- Two of these pins sit side by side on the rear face of a robotic mower's keypad. A raindrop that bridges them closes a circuit and sends the mower home.
- Each goes through a 2.6 mm hole in a plastic wall 2.4 mm thick. The holes are 7.4 mm apart, in the middle of a face 8 mm high.
- A thin lead is soldered to each, inside the wall.
- The joint in the wall must keep water out. There is no mechanical load.
- Always outdoors, often wet, with a small voltage between the two.
- 8,000 a year.

The pin has to conduct, take solder and stay bright in the wet. It is turned from free-cutting brass C360 and nickel plated, since bare brass would tarnish and raise the contact resistance. Nickel doesn't withstand electrolysis, though: under a steady voltage the positive pin would lose its plating, and then its brass, to the rainwater. The circuit must therefore read the pins in short pulses, and swap the direction of the voltage from one pulse to the next.

The shank is 2.5 mm across, which leaves 0.1 mm in the hole for adhesive. It is 7 mm long, so 4.6 mm stands clear inside the wall for the soldered lead, and its tip is chamfered to enter easily.

The head is 4.4 mm across. It covers the hole, gives the adhesive a shoulder to seal under and offers the rain a larger face than the shank would. Two heads at 7.4 mm leave a gap of 3 mm, which a drop can bridge. The head is only 1.4 mm high, with a 0.8 mm chamfer, so that little can catch on it.

The model, in build123d:

```python
"""Rain electrode."""

from build123d import *

ELECTRODE_D = 2.5
ELECTRODE_L = 7
ELECTRODE_HEAD = (4.4, 1.4)


def turned(*profile):
    """A body of revolution about z, from points (radius, z)."""
    return Solid.revolve(Face(Wire.make_polygon([(r, 0, z) for r, z in profile])), 360, Axis.Z)


r, head, high = ELECTRODE_D / 2, ELECTRODE_HEAD[0] / 2, ELECTRODE_HEAD[1]
with BuildPart() as pin:
    add(turned((0, -high), (head - 0.8, -high), (head, 0.8 - high), (head, 0), (r, 0), (r, ELECTRODE_L - 0.4), (r - 0.4, ELECTRODE_L), (0, ELECTRODE_L)))

result = pin.part
```
